The upper outside of a pool cleaner surrounds its deck and is also what you carry it by: a hand enters at the rear, through an opening 142 mm wide from z = 173 to 207, and lifts up to 120 N. With x forward, y left and z up from the ground, it stands on a band whose top edge is a rounded oblong from x = -193.4 to 167.5 and 153.3 to each side, at z = 176 - 0.052x, with a lip 2.6 high set 1.8 in; the deck's edge is one from -169 to 125 and 118.5 to each side, at z = 229 - 0.1x - 5(x/100)², with a ledge 7.6 lower that reaches 1.7 out. From its rear edge to x = -137 the deck is cut away for the hand, 71 to each side. Screws rise from below at (126.5, ±80, 183.5), (-10, ±131, 192.5) and (-147, ±104, 199.5), and at (-169, ±42, 217) for a handle lining; 30,000 a year stand in sun and chlorine.

One moulding in ASA, which keeps its colour in the sun, makes skin and handle together, so no joint lies between the handle and the screws that carry the machine. The wall is about 3 mm. It is drawn over a core from below, which also forms the window.

Above the window the skin swells forward, backward and up by 4 to 12 mm and becomes the bar that the hand holds. Taken as a fixed beam it sees 120 × 142 / 8 = 2,130 N mm. Since its skin slopes and is open below, it also twists under that load, so its strength is still to be tested.

The inner edge turns down 7.5 mm beside the deck. The lower edge has a rebate 3.3 mm high over the band's lip, so the seam closes on its outer face. Eight bosses hang from the roof to the given heights, with cored holes for 3.5 mm thread-forming screws.

The model, in CadQuery:

```python
"""Shell."""

import math
import cadquery as cq

wall = 2.5
draft = 0.7
fullness, rear_fullness = 3.1, 0.25  # the plan's exponent, and what the rear corners have more
upper_seam = (-193.4, 167.5, 153.3, 176, -0.052, 0)
shell_belly = (-191.6, 164.6, 151, 188.5, -0.059, 0)
shell_crease = (-187.5, 158, 146, 201, -0.066, 0)
shell_shoulder = (-179, 149, 136.5, 210.5, -0.066, -1)
shell_neck = (-174, 137.5, 127, 220, -0.078, -2.7)
shell_rim = (-169, 125, 118.5, 229, -0.1, -5)
handle_swell = {shell_shoulder: (-6, 5, 31.5, 34.5), shell_neck: (-4, 8, 31.5, 34.5), shell_rim: (12, 6, 26, 31.5)}  # forward, up, and the angles between which it fades
lip = 3
posts = [(126.5, 80, 181), (126.5, -80, 181), (-10, 131, 190), (-10, -131, 190), (-147, 104, 197), (-147, -104, 197)]
window_half, window_z, window_r = 71, (173, 207), 12
liner_screws = [(-169, 42, 217), (-169, -42, 217)]
TURNS = (0, 8, 16, 22, 26, 28, 30, 31.5, 33, 34.5, 36, 39, 45, 52, 60, 70, 80, 90, 100, 110, 120, 128, 135, 142, 150, 160, 170)
TURNS = (*TURNS, 180, *(360 - t for t in TURNS[:0:-1]))


def tan(degrees):
    return math.tan(math.radians(degrees))


def cone(at, d, z0, z1, angle=draft):
    """A round boss or pin of diameter d at z0, narrowing toward z1; with a negative angle it widens."""
    h = z1 - z0
    return cq.Solid.makeCone(d / 2, d / 2 - h * tan(angle), h, cq.Vector(at[0], at[1], z0))


def pilot(at, z0, z1, screw=3.5):
    """The cored hole for a thread-forming screw, with its lead-in."""
    r = 0.41 * screw
    profile = [(0, z0 - 1), (r + 0.4, z0 - 1), (r + 0.4, z0), (r, z0 + 0.6), (r - (z1 - z0) * tan(0.55), z1), (0, z1)]
    return cq.Workplane("XZ", origin=(at[0], at[1], 0)).polyline(profile).close().revolve(360, (0, 0, 0), (0, 1, 0)).val()


def height(row, x):
    return row[3] + row[4] * x + row[5] * (x / 100) ** 2


def plan_point(row, turn, inset=0):
    """The point of a row at that angle from the rear."""
    c, s = -math.cos(math.radians(turn)), math.sin(math.radians(turn))
    power = fullness + (c < 0) * rear_fullness * min(max(row[2] - shell_rim[2], 0) / 30, 1)
    r = (abs(c) ** power + abs(s) ** power) ** (-1 / power)
    return (row[0] + row[1]) / 2 + ((row[1] - row[0]) / 2 - inset) * r * c, (row[2] - inset) * r * s


def ring(row, inset=0, lift=0, z=None, swell=0):
    """A closed curve round the body. z: level at that height. swell: with the handle's bulge, and so much of its rise."""
    points = []
    for turn in TURNS:
        x, y = plan_point(row, turn, inset)
        h = height(row, plan_point(row, turn)[0] if row[5] else x)
        if swell and row in handle_swell:
            ahead, up, full, gone = handle_swell[row]
            f = min(max((gone - min(turn, 360 - turn)) / (gone - full), 0), 1)
            f = f * f * (3 - 2 * f)
            x, h = x + ahead * f, h + up * f * swell
        points.append(cq.Vector(x, y, h + lift if z is None else z))
    return cq.Wire.assembleEdges([cq.Edge.makeSpline(points, periodic=True, parameters=[*TURNS, 360])])


def skin(first, *steps, hollow=False):
    """A solid through rings: straight to a single ring, smoothly through a list. Hollow, it closes on itself; else its ends are flat."""
    faces, here = [], first
    for step in (*steps, first) if hollow else steps:
        run = step if isinstance(step, list) else [step]
        loft = cq.Solid.makeLoft([here, *run], len(run) == 1)
        faces += [face for face in loft.Faces() if len(face.Edges()) > 1]  # the sides, without the end caps
        here = run[-1]
    if not hollow:
        faces += [cq.Face.makeFromWires(first), cq.Face.makeFromWires(here)]
    return cq.Solid.makeSolid(cq.Shell.makeShell(faces))


def handle_window():
    (z0, z1), h = window_z, window_half
    return (
        cq.Workplane("YZ", origin=(-260, 0, 0))
        .polyline([(-h + 0.6, z0), (h - 0.6, z0), (h + 0.3, 186), (h - 0.6, z1), (-h + 0.6, z1), (-h - 0.3, 186)])
        .close()
        .extrude(260 - 172)
        .edges("|X")
        .edges("<Z or >Z")
        .fillet(window_r)
    )


def shell_inside(f):
    """Rings from the rim down to the seam, f of the way through the shell's wall."""
    upper = [ring(row, 1.8 * f, -2.1 * f, swell=1) for row in (shell_neck, shell_shoulder)]
    return [*upper, ring(shell_crease, 2.6 * f, -1.3 * f)], [ring(shell_belly, 2.9 * f, -0.5 * f), ring(upper_seam, 3.2 * f, (lip + 0.3) * f)]


def shell_core(f):
    """The room under the shell, reaching f of the way back from its outer face."""
    upper, lower = shell_inside(f)
    return skin(ring(shell_rim, 60, z=228), ring(shell_rim, 0.5, -0.4, swell=1), ring(shell_rim, -1, -0.6 - 3 * f, swell=1), upper, [lower[0], ring(upper_seam, 1.2, lip + 0.6)], ring(upper_seam, 0.7, -6))


upper, lower = shell_inside(1)
body = skin(ring(upper_seam), [ring(shell_belly), ring(shell_crease)], [ring(row, swell=1) for row in (shell_shoulder, shell_neck, shell_rim)],
            ring(shell_rim, -0.15, -7.5, swell=0.4), ring(shell_rim, -1.9, -7.5, swell=0.4), ring(shell_rim, -2.2, -4.6, swell=1.2), upper, lower,
            ring(upper_seam, 1.5, lip + 0.3), ring(upper_seam, 1.45), hollow=True)
shell = cq.Workplane(obj=body).cut(handle_window())

# Bosses for the screws from below, the handle lining's among them
feet = [(x, y, z + wall) for x, y, z in posts] + liner_screws
room = shell_core(0.5)
bosses = [cone(p, 7.2, p[2], 245, -draft).intersect(room) for p in feet]
shell = cq.Workplane(obj=shell.val().fuse(*bosses)).clean()
room = shell_core(1)
pilots = [pilot(p, p[2], p[2] + 24).intersect(room) for p in feet]
shell = cq.Workplane(obj=shell.val().cut(*pilots)).clean()

result = shell
```
